A robot's rear antenna sits on a rail that slides fore and aft in two carriages, and the carriages need something to hang from. Datum: deck top, axle x 0, centreline y 0.

The carriages' top faces are at z 31, centred at x -51 and 42; each is 47 wide and has four M5 threads, 30 along x by 38 across. Between them, at x -6, an M8 lock screw passes down to the rail. Its flange bolts on top with M5 screws at y ±22, and tightening pushes upward with about 900 N. Under the deck, M5 threads are free only at x -68 and -20, y ±53. A hatch, 8 mm high with its trim, begins at x -7.5. It has a notch, y ±40, as far as x 76, and must lift straight up without the antenna being touched. The antenna must not shift once calibrated. Used outdoors, 200 a year.

Stiffness under the lock screw decides the section. I bend 2 mm S235 to a top hat, 158 long and 33 high, with the carriages screwed under its top. The screw's 900 N acts between carriages 93 mm apart: 900 x 93 / 4 = 21 N m, which gives about 40 MPa in the hat, holes included. A flat plate of that sheet would bend visibly.

The legs stand at y ±38, inside the hatch's notch with 2 mm to spare. The feet reach y ±64, but I cut them off ahead of x -10, so the hatch lifts without meeting them. The front carriage therefore hangs from the overhanging part, where the legs keep the top stiff. The deck and carriage holes are 5.5 mm, which leaves a little play to line up the two carriages on the rail. Two clinch-nut holes take the lock screw's flange, and a 10 mm hole clears its stud.

The model, in build123d:

```python
"""Arm bridge."""

from build123d import *

SHEET, BEND_R = 2, 2
CLEAR = {3: 3.4, 4: 4.5, 5: 5.5, 6: 6.6, 8: 9}
CLINCH_HOLE = {4: 5.4, 5: 6.4}
DECK_Z = 316
RAIL_Z = 323
CARRIAGE_X = (-51, 42)
CARRIAGE_H = 24
CARRIAGE_HOLES = [(x, y) for x in (-15, 15) for y in (-19, 19)]
BRIDGE_X, BRIDGE_FOOT_X, BRIDGE_Y, BRIDGE_FOOT = (-90, 68), -10, 38, 64
BRIDGE_TOP = RAIL_Z + CARRIAGE_H + SHEET
BRIDGE_SCREW_X, BRIDGE_SCREW_Y = (-68, -20), 53
KNOB_X = -6
FLANGE_PITCH = 44
CUT = Mode.SUBTRACT


def level(z):
    return Plane.XY.offset(z)


def across(x):
    """The plane at x, with y and z as its axes."""
    return Plane.YZ.offset(x)


def along(y):
    """The plane at y, with x and z as its axes; it looks toward -y."""
    return Plane.XZ.offset(-y)


def outline(plane, corners, grow=0):
    """A sketch through corners (u, v) or (u, v, radius)."""
    with BuildSketch(plane) as sketch:
        Polygon(*[p[:2] for p in corners], align=None)
        for u, v, r in [p for p in corners if len(p) > 2 and p[2]]:
            fillet(sketch.vertices().sort_by_distance((u, v, 0))[0], r)
        if grow:
            offset(amount=grow)
    return sketch.sketch


def pad(plane, corners, thick=SHEET, mode=Mode.ADD, grow=0):
    extrude(outline(plane, corners, grow), amount=thick, dir=plane.z_dir, mode=mode)


def discs(plane, d, spots, thick=SHEET, mode=Mode.ADD):
    with BuildSketch(plane) as sketch:
        with Locations(*spots):
            Circle(d / 2)
    extrude(sketch.sketch, amount=thick, dir=plane.z_dir, mode=mode)


def holes(plane, d, spots, depth=SHEET):
    discs(plane, d, spots, depth, CUT)


def formed(plane, middle, length, t=SHEET, r=BEND_R):
    """Sheet with parallel bends, from the middle line of its section."""
    with BuildSketch(plane) as section:
        with BuildLine():
            FilletPolyline(*middle, radius=r + t / 2)
        trace(line_width=t)
    extrude(section.sketch, amount=length, dir=plane.z_dir)


def hat(foot, half, high):
    """Middle line of a top-hat section, from its outside sizes."""
    m = SHEET / 2
    return [(-foot, m), (m - half, m), (m - half, high - m), (half - m, high - m), (half - m, m), (foot, m)]


BRIDGE_SCREWS = [(x, s * BRIDGE_SCREW_Y) for x in BRIDGE_SCREW_X for s in (1, -1)]

high = BRIDGE_TOP - DECK_Z
with BuildPart() as bridge:
    formed(across(BRIDGE_X[0]), hat(BRIDGE_FOOT, BRIDGE_Y, high), BRIDGE_X[1] - BRIDGE_X[0])
    pad(along(BRIDGE_FOOT), [(BRIDGE_FOOT_X, -1), (BRIDGE_FOOT_X, 9, 2), (BRIDGE_X[1] + 1, 17), (BRIDGE_X[1] + 1, -1)], 2 * BRIDGE_FOOT, CUT)
    fillet([e for e in bridge.edges().filter_by(Axis.Z) if abs(e.center().Y) > BRIDGE_FOOT - 1], 4)
    top = level(high - SHEET)
    holes(Plane.XY, CLEAR[5], BRIDGE_SCREWS)
    holes(top, CLEAR[5], [(at + x, y) for at in CARRIAGE_X for x, y in CARRIAGE_HOLES])
    holes(top, CLINCH_HOLE[5], [(KNOB_X, s * FLANGE_PITCH / 2) for s in (1, -1)])
    holes(top, 10, [(KNOB_X, 0)])

result = bridge.part
```
